Interface plate on the carriage of a gantry; a complete vertical axis hangs from it.

- Datum: carriage middle and beam mid-height; positions as (along, height) in mm.
- Behind: the slide, 275 mm long with a 4 mm end cover on each end. M8 threads at (±82, -40), (±25, -68) and (±40, 46); 8 mm dowels at (±115, -56), 10 mm proud.
- In front: an adapter plate held by four M8 at (±92, ±62) and located by 8 mm dowels at (±92, 38). It lies flat against this part, except for a recess 9 mm deep that makes room for the mast: from -71 to 71 along, and from height -10 up to its top edge.
- Also in front: a sheet-metal mast for cables, four M6 at (±58, 15) and (±58, 66).
- Load when braking: about 1.6 kN along the beam and 500 Nm in the plane of the plate.
- The vertical axis must go back square after a repair.
- 150 a year.

The plate has to pass 500 Nm between two screw patterns and keep the hanging axis square. It is 6061 plate, 283 x 169 x 25 mm, milled in two set-ups and anodised.

The four front M8 threads go right through, which gives 25 mm of thread. The slide closes them behind, so a screw that reaches more than 25 mm into the plate presses on the slide and leaves the adapter loose. An M8 screw clamps with about 16 kN; at 111 mm from the middle, with friction of 0.15, four hold 4 x 16,000 x 0.15 x 0.111 = 1,070 Nm. The dowels therefore only locate.

The front dowels stand 184 mm apart, which keeps the angular error small when the axis is refitted. At the back, one dowel has a round hole and the other a slot pointing at it, so small errors in spacing do no harm.

Six M8 screws hold the plate to the slide. Their heads are sunk 9 mm, below the face on which the adapter lies. The length of 283 mm covers the edges of both end covers.

The model, in FreeCAD:

```python
"""Carriage plate. x runs along the beam and z up, both from the brief's datum; y counts from the beam's back face, and the plate's front looks toward -y."""

import FreeCAD as App
import Part
from FreeCAD import Vector

PY = Vector(0, 1, 0)
NY = Vector(0, -1, 0)
SIDES = (-1, 1)
LEAD_IN = 0.5
PITCH = {3: 0.5, 4: 0.7, 5: 0.8, 6: 1, 8: 1.25, 10: 1.5}
TAP_DRILL = {3: 2.5, 4: 3.3, 5: 4.2, 6: 5, 8: 6.8, 10: 8.5}
CLEARANCE = {3: 3.4, 4: 4.5, 5: 5.5, 6: 6.6, 8: 9, 10: 11}
COUNTERBORE = {4: 8, 5: 10, 6: 11, 8: 15}
DOWEL, DOWEL_LENGTH = 8, 20
DOWEL_SLOT_TRAVEL = 2
DOWEL_SLOT_PLAY = 0.02
BEAM_TOP = 84.5
SLIDE_HALF = 137.5
SLIDE_FACE = -172
END_COVER = 4
PLATE_FACE = -197
PLATE_HALF = SLIDE_HALF + END_COVER
PLATE_SCREWS = [(s * x, z) for s in SIDES for x, z in ((82, -40), (25, -68), (40, 46))]
PLATE_DOWELS = [(s * 115, -56) for s in SIDES]
ADAPTER_SCREWS = [(a * 92, b * 62) for a in SIDES for b in SIDES]
ADAPTER_DOWELS = [(s * 92, 38) for s in SIDES]
MAST_SCREWS = [(s * 58, z) for s in SIDES for z in (15, 66)]


def tapped(size, depth, along, points, through=False):
    tools = [Part.makeCylinder(size / 2, depth, point, along) for point in points]
    if not through:
        tools += [Part.makeCylinder(TAP_DRILL[size] / 2, core_depth("tap", size, depth), point, along)
                  for point in points]
    return tools


def counterbored(size, depth, sink_depth, along, points):
    tools = []
    for point in points:
        tools.append(Part.makeCylinder(CLEARANCE[size] / 2, depth, point, along))
        tools.append(Part.makeCylinder(COUNTERBORE[size] / 2, sink_depth, point, along))
    return tools


def reamed(d, depth, along, points):
    tools = []
    for point in points:
        tools.append(Part.makeCylinder(d / 2, depth, point, along))
        tools.append(Part.makeCylinder((d - 0.2) / 2, core_depth("ream", d, depth), point, along))
        tools.append(Part.makeCone(d / 2 + LEAD_IN, d / 2 - 0.1, LEAD_IN + 0.1, point, along))
    return tools


def core_depth(kind, d, depth):
    """How deep the first drill goes: a blind thread has three pitches of run-out, a blind reamer half a millimetre."""
    return depth + (0.5 if kind == "ream" else 3 * PITCH[d])


def at_y(y, spots):
    return [Vector(x, y, z) for x, z in spots]


def dowel_slot(d, depth, along, points):
    """For the second of two dowels; it points at the first, and so only keeps the piece from turning."""
    first, second = points
    u = (first - second).normalize()
    v = along.cross(u)
    r = (d + DOWEL_SLOT_PLAY) / 2
    end = (d + DOWEL_SLOT_TRAVEL) / 2
    a = second - u * (end - r) - v * r
    b = second + u * (end - r) - v * r
    c = second + u * (end - r) + v * r
    e = second - u * (end - r) + v * r
    slot = Part.Wire([
        Part.LineSegment(a, b).toShape(),
        Part.Arc(b, second + u * end, c).toShape(),
        Part.LineSegment(c, e).toShape(),
        Part.Arc(e, second - u * end, a).toShape(),
    ])
    return Part.Face(slot).extrude(along * depth)


PLATE_THICK = SLIDE_FACE - PLATE_FACE
PLATE_SEATS = at_y(SLIDE_FACE, PLATE_DOWELS)
PLATE_SEAT_DEPTH = DOWEL_LENGTH / 2 + 1
CARRIAGE_PLATE_HOLES = (counterbored(8, PLATE_THICK, 9, PY, at_y(PLATE_FACE, PLATE_SCREWS))
                        + tapped(8, PLATE_THICK, PY, at_y(PLATE_FACE, ADAPTER_SCREWS), through=True)
                        + tapped(6, 14, PY, at_y(PLATE_FACE, MAST_SCREWS))
                        + reamed(DOWEL, DOWEL_LENGTH / 2, PY, at_y(PLATE_FACE, ADAPTER_DOWELS))
                        + reamed(DOWEL, PLATE_SEAT_DEPTH, NY, PLATE_SEATS[:1]))

part = Part.makeBox(2 * PLATE_HALF, PLATE_THICK, 2 * BEAM_TOP, Vector(-PLATE_HALF, PLATE_FACE, -BEAM_TOP))
for hole in CARRIAGE_PLATE_HOLES:
    part = part.cut(hole)
part = part.cut(dowel_slot(DOWEL, PLATE_SEAT_DEPTH, NY, PLATE_SEATS))

result = part
Part.show(result)
```
